An electronics box on an aircraft antenna needs a seal against condensation and radio noise between its flange and its flat metal floor, both of anodised aluminium; one box each, 40 a year. From the box's centre, the flange is 147 x 136 mm with 10 mm corners. The hollow runs from x -71 to 71 and y -59.5 to 58, with 7.5 mm corners. Four round-ended posts, 12 mm wide, stand into it from the end walls at y ±28, to x ±59.5. Metal stops hold the floor 1.6 mm off. Those 4 mm across are at (±65.5, ±28) and at x 0, ±22 and ±44, y ±65; those 5.4 mm across are at (-60, -65.2), (58, -65.2) and (-63, 65.2).

The stops fix the gap at 1.6 mm, so a 2 mm sheet is squeezed by a fifth however hard the screws are pulled. Silicone stays soft in the cold, and a filling that conducts lets the same piece close the joint to radio noise, but only against metal that conducts at its surface. Anodising insulates: before the box and the floor are anodised, their faces under the gasket must be masked, and then given a chromate conversion coat that conducts.

Inside, the gasket follows the hollow and its posts. Outside, it follows the flange. The screws along the long sides would be leak paths if the seal lay outside them, so it runs inside: each stop sits in a notch that opens outwards. On the posts the stops pass through 4.6 mm holes. All these openings are 0.6 mm wider than their stops. The narrowest land is 2.5 mm, at the end walls.

It is cut by laser from sheet, so forty a year need no die.

The part in CadQuery (millimetres):

```python
"""Box gasket."""

import math
import cadquery as cq


def grid(xs, ys):
    return [(x, y) for y in ys for x in xs]


def both(size, middle=0):
    return middle - size, middle + size


BOX_LENGTH = 147
BOX_WIDTH = 124
BOX_CORNER = 10
BOX_FLANGE = 6
BOX_WALL, BOX_SOCKET_WALL = 2.5, 4
GASKET = 2
LID_STOP, BOX_STOP, STOP_PLAY = 4, 5.4, 0.6  # metal pads round the screws, which set the gasket's squeeze
BOX_POSTS = grid(both(65.5), both(28))
FLOOR_SCREWS = grid([(k - 2) * 22 for k in range(5)], both((BOX_WIDTH + BOX_FLANGE) / 2))
BOX_RIM_SCREWS = [(-60, -65.2), (58, -65.2), (-63, 65.2)]


def window(x0, x1, y0, y1, radius):
    return (
        cq.Workplane("XY")
        .center((x0 + x1) / 2, (y0 + y1) / 2)
        .rect(x1 - x0, y1 - y0)
        .extrude(GASKET)
        .edges("|Z")
        .fillet(radius)
    )


def flat_sheet(length, width, thick, corner=1):
    return cq.Workplane("XY").rect(length, width).extrude(thick).edges("|Z").fillet(corner)


def gasket_notches(screws, stop=LID_STOP):
    """The gasket runs inside its lid's screws."""
    width = stop + STOP_PLAY
    return (
        cq.Workplane("XY")
        .pushPoints([(x, y + math.copysign(width / 2, y)) for x, y in screws])
        .slot2D(2 * width, width, 90)
        .extrude(GASKET)
    )


def box_room():
    """The control box's hollow, round the four posts that the floor's ends are screwed to"""
    x, y = BOX_LENGTH / 2 - BOX_WALL, BOX_WIDTH / 2
    posts = (
        cq.Workplane("XY")
        .pushPoints([(1.1 * px, py) for px, py in BOX_POSTS])
        .slot2D(25, 12)
        .extrude(GASKET)
    )
    return (
        window(-x, x, BOX_WALL - y, y - BOX_SOCKET_WALL, BOX_CORNER - BOX_WALL)
        .cut(posts)
        .edges("|Z")
        .filter(lambda e: abs(abs(e.Center().x) - x) < 0.01 and abs(e.Center().y) < 40)
        .fillet(4.5)
    )


post_holes = (
    cq.Workplane("XY")
    .pushPoints(BOX_POSTS)
    .circle((LID_STOP + STOP_PLAY) / 2)
    .extrude(GASKET)
)

result = (
    flat_sheet(BOX_LENGTH, BOX_WIDTH + 2 * BOX_FLANGE, GASKET, BOX_CORNER)
    .cut(box_room())
    .cut(post_holes)
    .cut(gasket_notches(FLOOR_SCREWS))
    .cut(gasket_notches(BOX_RIM_SCREWS, BOX_STOP))
)
```
